On a sleeper gripper, flat slotted links limit how far the arms can move apart. Where a link meets the fixed middle arm, its slot runs along a peg, and the end of the slot stops against it. Heights are from the steel pad that the peg stands on.

- Link: 12 mm thick, slot 36 mm wide, underside normally 4 mm up.
- A removable cap, 48 mm in diameter and 6 mm high, sits on the peg to keep the link on. One central M8 countersunk screw holds it.
- Another link passes overhead, its underside 26 mm up.
- Stopping force: 19.6 kN if one peg takes it all.
- The pad is 60 mm wide and weldable.
- Grit and rain; 80 a year.

Height is the tight dimension. The link's top is at 16 mm, so the peg ends at 18 and the link moves freely. The 6 mm cap then reaches 24, 2 mm below the link overhead.

I turn the peg from S355, which welds readily to the pad. A diameter of 34 mm gives 2 mm of play in the slot. At 19.6 kN the link bears with 19,600/(34 × 12) = 48 MPa. Above the collar the peg bends by 19.6 kN × 6.3 mm, about 32 MPa.

The collar at the foot is 48 mm across, for a longer weld, and 3.7 mm high, so the link passes 0.3 mm above it. An M8 thread runs right through for the cap's screw, and the top edge has a 1 mm chamfer.

CAD program (CadQuery, mm):

```python
"""Link peg."""

import cadquery as cq

LINK_T = 12
COLLAR_D = 48
COLLAR_T = 4
BUSH_D = 34
LINK_GAP = 2
PEG_H = COLLAR_T + LINK_T + LINK_GAP


PEG = [(0, PEG_H), (BUSH_D / 2 - 1, PEG_H), (BUSH_D / 2, PEG_H - 1), (BUSH_D / 2, COLLAR_T - 0.3), (COLLAR_D / 2, COLLAR_T - 0.3), (COLLAR_D / 2, 0), (0, 0)]


def turned(*profile):
    """Revolves the points (r, z) about z."""
    return cq.Workplane("XZ").polyline(profile).close().revolve(360, (0, 0), (0, 1))


def make_link_peg():
    bore = cq.Workplane("XY").circle(8 / 2).extrude(PEG_H)
    return turned(*PEG).cut(bore)


result = make_link_peg()
```
